- Front half of a busbar current transformer's case; a rear half meets it on a flat seam. Datum: middle of the underside, at the seam. The window's axis is 41 mm up, square to the seam.
- Window passes bars 40 × 10 flat or upright, 30 × 10 and 20 × 10 flat, or a 30 mm cable.
- Wound ring round the window: 70.7 outside, 49 bore, 35.1 long, centred on the seam, with 0.95 mm of squeezed foam at its end.
- Two terminals 43 apart, at 2 N m: post 9.6 across, flange 10.2 × 14 between heights 81.55 and 83.95, tail 8 across.
- M3 nut, top at 84; cover 59 × 31.5 outside, 28.5 deep inside, rim at 86.
- Panel feet 44 apart in the face, or one in the middle of each side, across the seam: blades 11 × 2.6, 7.5 long, undersides at 2.
- A steel strip, 11.5 × 2.5, lifts the window's top with 500 N.
- 10 mm creepage from bar to ring; bar at 85 °C; flame retardant; opening must show.
- 50,000 a year.

The bar's heat and the flame rule lead to PA6 V0, injection moulded along the window's axis. All inner pockets open to the seam, so no slides are needed.

- **Tunnel.** The wall is 1.8 mm. A sleeve continues it 9.7 mm into the rear half, and with the steps at its ends the path from bar to ring is about 11 mm.
- **Window.** Crossed slots of 43 × 12.4 with arcs and steps, drafted only 0.5° so that bar and strip lie nearly flat.
- **Walls.** Sides and face are 1.5 mm, top and bottom 2. The ring keeps about 0.3 mm of room at its tightest.
- **Terminal pockets.** They narrow with the draft and close on the flange's ends. Ribs below overlap the flange by 0.1 mm and press it up, so the post has no play.
- **Closing.** Rivets can't be undone unseen. Four 7 mm bores run down to a 2.5 mm floor, so short ones reach through both halves.
- **Deck.** 60 × 32 mm at height 86, with a 28 mm barrier that locates the cover front to back.

The part in build123d (millimetres):

```python
"""Front half."""

from math import radians, tan
from build123d import *

WIDTH, HEIGHT, DEPTH = 75, 82, 40
HALF = DEPTH / 2
WALL, DRAFT, PLAY, ROOT_R = 2, 1, 0.3, 0.5
RING_WALL, TUNNEL_WALL = 1.5, 1.8  # sides and faces, and the tunnel: they leave the wound ring its room
CORNER_R, EDGE_R = 2, 1
DECK_W, DECK_D, DECK_TOP = 60, 32, 86
BARRIER, BARRIER_H, BARRIER_RIM = 28, 2.8, 1.6
AXIS_Z = HEIGHT / 2
SLOT_L, SLOT_W, CABLE_D = 43, 12.4, 32  # CT window for bar 40x10, flat or upright
WINDOW_DRAFT = 0.5  # slight, so that bar and brace lie nearly flat
STEPS = [(35.2, 11.4), (22.2, 16.4)]  # seats of narrower bars: width, drop under the axis
RIVET_X, RIVET_ZS = 32.3, (9.8, 76.8)
RIVETS = [(side * RIVET_X, z) for z in RIVET_ZS for side in (-1, 1)]
BORE_D, BORE_FLOOR, BORE_DRAFT = 7, 2.5, 0.6  # a riveting punch of 6.5 reaches the floor
FOOT_PITCH, FOOT_W, FOOT_H = 44, 11.4, 3
SIDE_SLOT_W, SIDE_SLOT_D = 13, 7.5
LAP = 3
TONGUE = 0.7
SIDE_LAP_ZS = (17, 74, 84.8)  # its foot, its turn round the rivet boss, its top in the deck
DECK_LAP_W, BOTTOM_LAP_L = 56, 24
TUNNEL_LAP, TUNNEL_LIP, TUNNEL_PLAY = 10, 0.8, 0.15  # 11 mm of creepage from the bar to the ring's room
RECESS = 0.3
LABEL_PANEL, LABEL_Z = (42, 12.2), 72.2
MARK, MARK_PITCH, MARK_Z = 5, 52, 68.6
POLE_PANEL, POLE_Z = (18, 9), 9.5
TERMINAL_PITCH, TERMINAL_TOP, TERMINAL_D = 43, 88.2, 9.6
TERMINAL_L = 14.5
TAIL_D = 8
FLANGE_W = 10.2
FLANGE_L = 14
FLANGE_T = 2.4
POCKET_PLAY, NUT_POCKET = 0.1, 5.65
SEAT_GRIP = 0.08  # the riveted halves squeeze post and tail
POCKET_H, CRUSH_D, CRUSH_PITCH, CRUSH = 2.7, 1, 8.4, 0.1  # ribs press each flange up against its pocket's roof
POCKET_Z = DECK_TOP - WALL - POCKET_H / 2
FLANGE_Z = DECK_TOP - WALL - POCKET_PLAY / 2 - FLANGE_T - TERMINAL_TOP
RIVET_HOLE = 4.2
BOSS_HOLE = 3.4
ON_BASE = (Align.CENTER, Align.MIN)
UPRIGHT = (Align.CENTER, Align.CENTER, Align.MIN)
HANGING = (Align.CENTER, Align.CENTER, Align.MAX)
FACE = Plane((0, 0, HALF), x_dir=(-1, 0, 0), z_dir=(0, 0, -1))  # a half's face, looking toward the seam


def window(grow=0):
    """Crossing bar slots, with cable arcs above and steps below."""
    with BuildSketch() as outline:
        with Locations((0, AXIS_Z)):
            Circle(CABLE_D / 2)
            Rectangle(CABLE_D, CABLE_D, align=ON_BASE, mode=Mode.INTERSECT)
            Rectangle(SLOT_L, SLOT_W)
            Rectangle(SLOT_W, SLOT_L)
            for width, drop in STEPS:
                Rectangle(width, drop, align=(Align.CENTER, Align.MAX))
        if grow:
            offset(amount=grow)
    return outline.sketch


def case_outside():
    """A case half before it is hollowed: seam on z = 0, face upward, height along y."""
    with BuildPart() as case:
        with BuildSketch():
            RectangleRounded(WIDTH, HEIGHT, CORNER_R, align=ON_BASE)
        extrude(amount=HALF, taper=DRAFT)
        fillet(case.edges().group_by(Axis.Z)[-1], EDGE_R)
        # terminal deck, and the barrier between the terminals
        for width, depth, top in (DECK_W, DECK_D, DECK_TOP), (BARRIER, BARRIER, DECK_TOP + BARRIER_H):
            with BuildSketch(), Locations((0, HEIGHT - WALL)):
                Rectangle(width, top - HEIGHT + WALL, align=ON_BASE)
            extrude(amount=depth / 2, taper=DRAFT)
        with BuildSketch(FACE):
            add(window())
        extrude(amount=HALF, taper=WINDOW_DRAFT, mode=Mode.SUBTRACT)
        # slots for the panel brackets
        with BuildSketch(FACE), Locations((0, WALL)), GridLocations(FOOT_PITCH, 0, 2, 1):
            Rectangle(FOOT_W, FOOT_H, align=ON_BASE)
        extrude(amount=HALF, taper=DRAFT / 2, mode=Mode.SUBTRACT)
        # rivet bores
        with BuildSketch(FACE), Locations(*RIVETS):
            Circle(BORE_D / 2)
        extrude(amount=HALF - BORE_FLOOR, taper=BORE_DRAFT, mode=Mode.SUBTRACT)
        with Locations(*RIVETS):
            Hole(RIVET_HOLE / 2)
        # sunken panels of the label and the polarity marks
        with BuildSketch(FACE):
            with Locations((0, LABEL_Z)):
                Rectangle(*LABEL_PANEL)
            with Locations((0, POLE_Z)):
                Rectangle(*POLE_PANEL)
            with Locations((0, MARK_Z)), GridLocations(MARK_PITCH, 0, 2, 1):
                Rectangle(MARK, MARK)
        extrude(amount=RECESS, mode=Mode.SUBTRACT)
    return case.part


def ring_room():
    """The hollow of a half, round the tunnel, rivet bosses and bracket slots"""
    with BuildPart() as room:
        with BuildSketch(), Locations((0, AXIS_Z)):
            RectangleRounded(WIDTH - 2 * RING_WALL, HEIGHT - 2 * WALL, EDGE_R)
        extrude(amount=HALF - RING_WALL, taper=DRAFT)
        fillet(room.edges().group_by(Axis.Z)[-1], ROOT_R)
        with BuildSketch(FACE):
            add(window(TUNNEL_WALL))
        extrude(amount=HALF, taper=WINDOW_DRAFT, mode=Mode.SUBTRACT)
        with BuildSketch(FACE), Locations(*RIVETS):
            Circle(BORE_D / 2 + WALL)
        extrude(amount=HALF, taper=BORE_DRAFT, mode=Mode.SUBTRACT)
        with BuildSketch(FACE), GridLocations(FOOT_PITCH, 0, 2, 1):
            RectangleRounded(FOOT_W + 2 * WALL, FOOT_H + 2 * WALL, EDGE_R, align=ON_BASE)
        extrude(amount=HALF, taper=DRAFT / 2, mode=Mode.SUBTRACT)
    return room.part


def case_half():
    """What both halves share."""
    with BuildPart() as half:
        add(case_outside())
        add(ring_room(), mode=Mode.SUBTRACT)
        # the barrier is an open tray
        with BuildSketch(), Locations((0, DECK_TOP)):
            Rectangle(BARRIER - 2 * BARRIER_RIM, 2 * BARRIER_H, align=ON_BASE)
        extrude(amount=BARRIER / 2 - BARRIER_RIM, taper=DRAFT, mode=Mode.SUBTRACT)
        # bracket slots in the sides
        with BuildSketch(), Locations((0, WALL)), GridLocations(WIDTH, 0, 2, 1):
            Rectangle(2 * SIDE_SLOT_D, FOOT_H, align=ON_BASE)
        extrude(amount=SIDE_SLOT_W / 2, taper=DRAFT / 2, mode=Mode.SUBTRACT)
        # coring of the deck
        inner, outer = NUT_POCKET / 2 + BARRIER_RIM, BARRIER / 2
        with BuildSketch(), Locations((0, POCKET_Z)):
            Rectangle(BOSS_HOLE + PLAY, POCKET_H)
            with GridLocations(TERMINAL_PITCH, 0, 2, 1):
                Rectangle(FLANGE_W + POCKET_PLAY, POCKET_H)  # the draft closes these pockets on the flanges' ends
            with Locations((0, -WALL / 2)), GridLocations(inner + outer, 0, 2, 1):
                Rectangle(outer - inner, POCKET_H + WALL)
        extrude(amount=DECK_D / 2 - WALL, taper=DRAFT / 2, mode=Mode.SUBTRACT)
        # crush ribs under the flanges
        with Locations((0, TERMINAL_TOP + FLANGE_Z + CRUSH - CRUSH_D / 2, FLANGE_L / 4)):
            with GridLocations(TERMINAL_PITCH, 0, 2, 1), GridLocations(CRUSH_PITCH, 0, 2, 1):
                Cylinder(CRUSH_D / 2, DECK_D / 2 - WALL - FLANGE_L / 4, align=UPRIGHT)
                Cone(CRUSH_D / 4, CRUSH_D / 2, CRUSH_D, align=HANGING)
        # seats of the cover nut, the terminals and the cover screw
        with BuildSketch(Plane.XZ.offset(-POCKET_Z)):
            RegularPolygon(NUT_POCKET / 2, 6, major_radius=False, rotation=30)
        extrude(amount=POCKET_H / 2, both=True, mode=Mode.SUBTRACT)
        for diameter, way in (TERMINAL_D, 1), (TAIL_D, -1):
            with BuildSketch(Plane.XZ.offset(-POCKET_Z)):
                Circle(BOSS_HOLE / 2)
                with GridLocations(TERMINAL_PITCH, 0, 2, 1):
                    Circle((diameter - SEAT_GRIP) / 2)
            extrude(amount=TERMINAL_L / 2, dir=(0, way, 0), mode=Mode.SUBTRACT)
    return half.part


def rim(grow, turn):
    """The hollow's outline on the seam, grown into the wall; it passes between each terminal and its rivet."""
    with BuildSketch() as outline:
        with Locations((0, WALL - grow)):
            Rectangle(WIDTH - 2 * (RING_WALL - grow), turn - WALL + grow, align=ON_BASE)
            Rectangle(DECK_LAP_W + 2 * grow, DECK_TOP, align=ON_BASE)
        with Locations(*RIVETS[2:]):
            Circle(BORE_D / 2 + WALL - HALF * tan(radians(BORE_DRAFT)) - grow, mode=Mode.SUBTRACT)
    return outline.sketch


def laps(inner, outer, ends=0):
    """Bands along the seam of sides, deck and bottom, measured from the hollow into the wall."""
    foot, turn, top = SIDE_LAP_ZS
    with BuildSketch() as bands:
        with Locations((0, foot - ends)):
            Rectangle(WIDTH, top - foot + 2 * ends, align=ON_BASE)
        Rectangle(BOTTOM_LAP_L + 2 * ends, foot, align=ON_BASE)
        add(rim(outer, turn + ends), mode=Mode.INTERSECT)
        add(rim(inner, turn + ends), mode=Mode.SUBTRACT)
    return bands.sketch


def tunnel_lap(inner, outer, end):
    """A sleeve round the tunnel from the seam to z = end, measured from the window into the wall; it thins toward its end."""
    slope = tan(radians(WINDOW_DRAFT))
    with BuildPart() as sleeve:
        with BuildSketch():
            add(window(outer - HALF * slope))
        extrude(amount=end, taper=WINDOW_DRAFT)
        with BuildSketch(Plane.XY.offset(end)):
            add(window(inner - (HALF - abs(end)) * slope))
        extrude(amount=-end, taper=WINDOW_DRAFT, mode=Mode.SUBTRACT)
    return sleeve.part


with BuildPart() as half:
    add(case_half())
    # tongues
    extrude(laps(0, TONGUE), amount=LAP - PLAY, dir=(0, 0, -1))
    add(tunnel_lap(TUNNEL_LIP + TUNNEL_PLAY, TUNNEL_WALL, PLAY - TUNNEL_LAP))

result = half.part
```
